Please design the front of a syringe drive, 65 mm wide and 254 high. Heights are from the bottom edge, the rest from the centre line.

A valve seats at 228: 22 mm spigot, M3 screws at ±15, 3 mm pin 15 above. The syringe pushes it up with 150 N, 20.65 ahead of the face. A 12 mm bush behind it centres the drive shaft. That drive's bracket has M2.5 threads at ±25.7, heights 219 and 237, and must float 0.5 mm. A 9.5 mm post passes through, working from 107.5 down to 47.5, and must be stopped 1.5 beyond each end.

Behind: base at 29.2 (3 mm dowels ±16, M2.5 ±22) and bridge at 203.5 (M2.5 ±14.5). Side sheets, 3 mm left and 1.5 right, lie flush from 26 to 231, screwed with M2.5 at 65 and 212.5. The host uses M4 at ±25, heights 13 and 248, and M3 from below at ±22. Yearly need: 500.

Valve and drive shaft must share one axis, so the valve's 22 mm recess and the bush's 12 mm bore are cut in one set-up. That calls for milling, here from 6.35 mm 6061 bar. The recess is 2 mm deep, which leaves 4.35 mm for the bush, and its chamfered mouth helps a technician fit the valve.

The bracket's holes are 3.5 mm for M2.5 screws. The bush can then place the drive before the screws are tightened. Their heads sit in counterbores 2.4 mm deep, below the face.

The post runs in a slot 10.5 mm wide. Its length is 60 + 2 x 1.5 + 9.5 = 72.5 mm, so the slot's ends are the hard stops and no extra part is needed.

Each side sheet lies in a rebate as deep as the sheet is thick, with at least 0.2 mm spare at each end. Threads for the sheets and the sole run into the plate's edges.

CAD program (CadQuery, mm):

```python
"""Front plate. Its face is z = 0; x runs across the pump and y up."""

import math
import cadquery as cq

HEIGHT = 254
WIDTH = 65
PLATE = 6.35  # thickness of this plate and of the base
FOOT_H = 26
SIDE_T = 3
SIDE_TOP = 231
REBATE_PLAY = 0.2  # at each end of the side plate
NEAR_Y = SIDE_T - WIDTH / 2  # inner face of the side plate
GUARD_T = 1.5
FAR_Y = WIDTH / 2 - GUARD_T  # inner face of the guard
BASE_MID = FOOT_H + PLATE / 2
BRIDGE_Z, BRIDGE_T = 198.5, 10
BRIDGE_MID = BRIDGE_Z + BRIDGE_T / 2
FRAME_M = 2.5  # thread of the frame's screws
FRAME_TAP = 7  # thread depth for the frame's screws
SINK_D = 5.7  # countersink for ISO 10642 M2.5
FRONT_EDGE_SCREWS = [(-PLATE / 2, 65), (-PLATE / 2, 212.5)]
BASE_SCREW_Y, BASE_DOWEL_Y, BRIDGE_SCREW_Y = 22, 16, 14.5  # through the front plate, each side of the middle
FRONT_SCREWS = [(s * y, z) for y, z in ((BASE_SCREW_Y, BASE_MID), (BRIDGE_SCREW_Y, BRIDGE_MID)) for s in (-1, 1)]
DOWELS = [(s * BASE_DOWEL_Y, BASE_MID) for s in (-1, 1)]
DOWEL_D = 3
DOWEL_FIT = 0.02  # reamed so much under to hold a pin
SOLE_Y, SOLE_M, SOLE_TAP = (-22, 22), 3, 7  # mounting threads in the sole
MOUNT_HOLES, MOUNT_M = [(s * 25, z) for z in (13, 248) for s in (-1, 1)], 4  # panel mounting threads
LEAD_IN = 0.4  # chamfer at the rear of the bush's bore
PIN_Z = 107.5  # at home, the top of the stroke
STROKE = 60  # 10 mL in a 14.57 bore
OVERRUN = 1.5  # to the hard stops
POST_D = 9.5
SLOT_W = 10.5  # in the front plate; its ends are the hard stops
SLOT_L = STROKE + 2 * OVERRUN + POST_D
SLOT_Z = PIN_Z - STROKE / 2
CBORE_D = 6
VALVE_Z = 228
BRACKET_SCREWS = [(sy * 25.7, sz * 9) for sz in (1, -1) for sy in (-1, 1)]
BRACKET_CLEAR, BRACKET_SINK = 3.5, 2.4  # pan heads in wide holes: the drive floats by 0.5 each way, and the guide bush places it
VALVE_PILOT, VALVE_PILOT_DEEP, VALVE_LEAD_IN, VALVE_SCREW_Y, VALVE_M = 22, 2, 0.6, 15, 3  # the valve's seat
VALVE_PIN_UP = 15
GUIDE_OD = 12
PITCH = {2: 0.4, 2.5: 0.45, 3: 0.5, 4: 0.7, 5: 0.8}
CORE = {2: 1.6, 2.5: 2.05, 3: 2.5, 4: 3.3}
CLEAR = {2: 2.4, 2.5: 2.9, 3: 3.4, 4: 4.5, 5: 5.5}


def drill_point(d):
    return d / 2 / math.tan(math.radians(59))


def pilot_depth(m, depth):
    """The tapping drill goes two pitches deeper than the thread."""
    return depth + 2 * PITCH[m]


def tapped(m, depth):
    """Room of a blind tapped hole, down from z = 0."""
    r, deep = CORE[m] / 2, pilot_depth(m, depth)
    return (
        cq.Workplane("XZ")
        .polyline([(0, 0), (m / 2, 0), (m / 2, -depth), (r, -depth), (r, -deep), (0, -deep - drill_point(CORE[m]))])
        .close()
        .revolve(360, (0, 0, 0), (0, 1, 0))
    )


rebate_mid = (FOOT_H + SIDE_TOP) / 2
rebate_l = SIDE_TOP - FOOT_H + 2 * REBATE_PLAY

plate = (
    cq.Workplane("XY")
    .rect(WIDTH, HEIGHT, centered=(True, False))
    .extrude(-PLATE)
    .moveTo(-WIDTH / 2, rebate_mid)  # rebate for the side plate
    .rect(2 * SIDE_T, rebate_l)
    .cutBlind(-PLATE)
    .moveTo(WIDTH / 2, rebate_mid)  # and for the guard
    .rect(2 * GUARD_T, rebate_l)
    .cutBlind(-PLATE)
    .moveTo(0, SLOT_Z)
    .slot2D(SLOT_L, SLOT_W, 90)
    .cutBlind(-PLATE)
)

# the valve's seat in front, the guide bush's bore behind it
plate = plate.moveTo(0, VALVE_Z).cboreHole(GUIDE_OD, VALVE_PILOT, VALVE_PILOT_DEEP)
plate = plate.faces(">Z").edges(cq.selectors.RadiusNthSelector(-1)).chamfer(VALVE_LEAD_IN)
plate = plate.faces("<Z").edges(cq.selectors.RadiusNthSelector(-1)).chamfer(LEAD_IN)

plate = (
    plate.pushPoints([(-VALVE_SCREW_Y, VALVE_Z), (VALVE_SCREW_Y, VALVE_Z)])
    .hole(VALVE_M)
    .pushPoints([(y, VALVE_Z + z) for y, z in BRACKET_SCREWS])
    .cboreHole(BRACKET_CLEAR, CBORE_D, BRACKET_SINK)
    .pushPoints(MOUNT_HOLES)
    .hole(MOUNT_M)
    .pushPoints([*DOWELS, (0, VALVE_Z + VALVE_PIN_UP)])
    .hole(DOWEL_D - DOWEL_FIT)
    .pushPoints(FRONT_SCREWS)
    .cskHole(CLEAR[FRAME_M], SINK_D, 90)
)

# threads in the two long edges and in the sole
edge_tap = tapped(FRAME_M, FRAME_TAP)
for x, z in FRONT_EDGE_SCREWS:
    plate = plate.cut(edge_tap.rotate((0, 0, 0), (0, 1, 0), -90).translate((NEAR_Y, z, x)))
    plate = plate.cut(edge_tap.rotate((0, 0, 0), (0, 1, 0), 90).translate((FAR_Y, z, x)))

sole_tap = tapped(SOLE_M, SOLE_TAP).rotate((0, 0, 0), (1, 0, 0), 90)
for y in SOLE_Y:
    plate = plate.cut(sole_tap.translate((y, 0, -PLATE / 2)))

result = plate
```
